- Lies under the screw heads inside the flexible cup of a robot joint's gear and spreads their force on the cup's boss.
- Boss: Ø32 outside, Ø16 bore, eight Ø5.5 holes on Ø24, evenly spaced from 0°.
- Screws: M5 with Ø8.5 heads, tightened to carry 100 N m peak by friction.
- A Ø14 tube runs through the centre. It turns with the cup but must not be touched.
- Room inside the cup: Ø48.
- Greased, closed space.
- 4,500 a year.

Neighbouring screws stand only 24 × sin 22.5° = 9.2 mm apart, so ordinary M5 washers of Ø10 would overlap. One ring with eight holes does the job of all of them and goes in as a single piece.

Its outside is Ø32.6, because the screw heads reach out to Ø32.5. The Ø14.6 hole clears the tube by 0.3 mm all round and still supports the heads' inner edges at Ø15.5. The holes are Ø5.3.

It is flat and takes only pressure, so I cut it by laser from 1.52 mm C45 sheet, with no machining to follow. Both faces are deburred, because a burr would flatten under the heads and slacken the screws, or break off into the gear's grease. C45 is harder than mild sheet under the small heads.

The model, in CadQuery:

```python
"""Large cup washer."""

import cadquery as cq

WASHER_T = 1.52
CLAMP_PLAY, WASHER_PLAY = 0.3, 0.6

# Diameters and lengths of one joint
boss_pcd = 24
boss_screws = 8
boss_m = 5
tube_od = 14
boss_hole = boss_m + CLAMP_PLAY

washer = (
    cq.Workplane("XY")
    .circle(boss_pcd / 2 + 4.3)
    .circle((tube_od + WASHER_PLAY) / 2)
    .polarArray(boss_pcd / 2, 0, 360, boss_screws)
    .circle(boss_hole / 2)
    .extrude(WASHER_T)
)

result = washer
```
